Four stirrer blades in a powder vessel need a common carrier that can be taken out for cleaning through a 254 mm port above the vessel's middle, which is the datum. The drive shaft comes along the axis from one side: a 27.97 mm seat from 90 to 138 mm, a shoulder at 138, an 8 × 7 × 40 mm key standing 3 mm proud, and an M12 thread in its end. An M12 bolt, 180 mm long, with a 41 mm cap and a 27.8 mm spigot comes from the far side. O-rings, 37 mm bore and 2 mm cord, lie round the shaft's shoulder and the cap, and seal on the carrier's ends. Blade arms, 46 × 12.7 mm, are welded on at 40 mm either side of the middle, pitched at 45° and on opposite sides. Torque is 130 Nm. We make 60 a year.

Pitched blade arms want a flat to be welded to. An arm of 46 × 12.7 mm at 45° covers 41.5 mm, so I use 50.8 mm square bar with 3 mm corners, whose faces are 44.8 mm flat. It is stainless 304, polished with its blades.

The hub runs from 62 mm beyond the middle, just past the farther arms, to the shaft's shoulder at 138: 200 mm in all. It slides only 48 mm to leave the shaft, and then fits under the port.

The bar is sawn, faced smooth and drilled from both ends, bored to 28 mm and broached right through, so one keyway tool does it. The keyway is 8.1 mm wide, and the hub slides on without filing. At 130 Nm the key pushes with 9.3 kN, about 97 MPa on its side, which 304 stands. The plain square ends seal on the O-rings.

CAD program (CadQuery, mm):

```python
"""Paddle hub. Carries all four blades, and comes out through the port with them.

Drawn on end: z lies along the drive shaft, is 0 at the vessel's middle and points to the drive.
"""

import cadquery as cq

KEYS = {24: (8, 7, 3), 28: (8, 7, 3), 32: (10, 8, 3), 50: (14, 9, 3.5)}  # DIN 6885: width, height, rise over the shaft
KEY_PLAY = 0.3
KEYWAY_PLAY = 0.1  # a hub's keyway is so much wider than its key, and slides on without filing
KEYED_D = 28
SHAFT_SHOULDER = 138
PADDLE_HUB = 50.8
PADDLE_HUB_R = 3
PADDLE_HUB_END = -62

width, _, rise = KEYS[KEYED_D]
length = SHAFT_SHOULDER - PADDLE_HUB_END
keyway = (
    cq.Workplane("XY", origin=(0, 0, PADDLE_HUB_END))
    .rect(KEYED_D / 2 + rise + KEY_PLAY, width + KEYWAY_PLAY, centered=(False, True))
    .extrude(length)
)
hub = (
    cq.Workplane("XY", origin=(0, 0, PADDLE_HUB_END))
    .rect(PADDLE_HUB, PADDLE_HUB)
    .extrude(length)
    .edges("|Z")
    .fillet(PADDLE_HUB_R)
    .cut(cq.Workplane("XY", origin=(0, 0, PADDLE_HUB_END)).circle(KEYED_D / 2).extrude(length))
    .cut(keyway)
)

result = hub
```
